A log lifter's hook swings between two steel side plates on top of a conical socket. This piece fills the space under it.
- Datum: the hook's pivot. The socket's top is 18.1 mm below it and rises 0.035 mm per mm rearwards.
- Hook: 10 mm thick, with a straight shank 23 mm wide and a rounded end of 11.5 mm radius about the pivot.
- Stop the shank when it slopes 40 degrees up towards the front, and again 123 degrees further on, 17 degrees above the handle behind.
- Hold the side plates apart so that the hook keeps 0.5 to 2 mm of play after painting, at 80 micrometres a face. Their bases run from 46 mm ahead of the pivot to 24 mm behind.
- Worst load: 1.2 kN at the hook's point, 251 mm out, forcing it past the open stop.
- Attached for good; outdoors; 4,000 a year.

One plate can do all three jobs: space the sides, stop the hook shut and stop it open. It is laser-cut from 12 mm S355 and skimmed to 11.5 mm. That leaves the hook 1.5 mm of play, or about 1.2 mm after four coats of powder.

The shank should land flat, so each stop is a straight seat in line with its edge. A 13 mm radius is cut round the pivot, which clears the hook's rounded end by 1.5 mm. It leaves about 24 mm of seat in front and 18 mm behind.

The open stop has the hard case. 1.2 kN x 251 mm is 300 Nm, and the middle of the seat is only 15 mm from the pivot, so it feels about 20 kN. Over 18 x 10 mm that is 110 MPa.

The base lies along the socket and stands out 3 mm beyond the side plates at both ends, which gives the weld beads a place.

CAD program (CadQuery, mm):

```python
"""Hook stop. Cradle that spaces the ears: the shank lies flat on its front horn when shut and on its rear horn when open."""

from math import atan, cos, degrees, radians, sin, tan
import cadquery as cq

SOCKET_L = 285
NOSE_D = 36
MOUTH_D = 56
TAPER = degrees(atan((MOUTH_D - NOSE_D) / 2 / SOCKET_L))
PIVOT_AT, PIVOT_H = 253, 45
HOOK_T = 10
HOOK_W = 23
HOOK_RISE = 40  # the slope of the shut shank
HOOK_SWING = 123
EAR_GAP = HOOK_T + 1.5  # set by the hook stop; play for four coats of powder and the pull of the welds
STOP_FRONT, SHUT_SEAT = 49, 30
STOP_BACK, OPEN_SEAT, EYE_ROOM = 27, 24, 1.5


def socket_r(at):
    return NOSE_D / 2 + at * tan(radians(TAPER))


def polar(length, angle):
    return cq.Vector(length * cos(radians(angle)), length * sin(radians(angle)))


def on_socket(behind):
    """The top of the socket so far behind the pivot, seen from the pivot."""
    return cq.Vector(behind, socket_r(PIVOT_AT + behind) - PIVOT_H)


# It stands out beyond the ears at both ends, where it is welded to them and to the socket
shut, opened = 180 - HOOK_RISE, 180 - HOOK_RISE - HOOK_SWING
belly, back = polar(HOOK_W / 2, shut + 90), polar(HOOK_W / 2, opened - 90)
eye = cq.Workplane("XY").circle(HOOK_W / 2 + EYE_ROOM).extrude(EAR_GAP, both=True)
stop = (
    cq.Workplane("XY")
    .polyline([on_socket(-STOP_FRONT), on_socket(STOP_BACK), back + polar(OPEN_SEAT, opened), back,
               belly, belly + polar(SHUT_SEAT, shut)])
    .close()
    .extrude(EAR_GAP / 2, both=True)
    .cut(eye)
)

result = stop
```
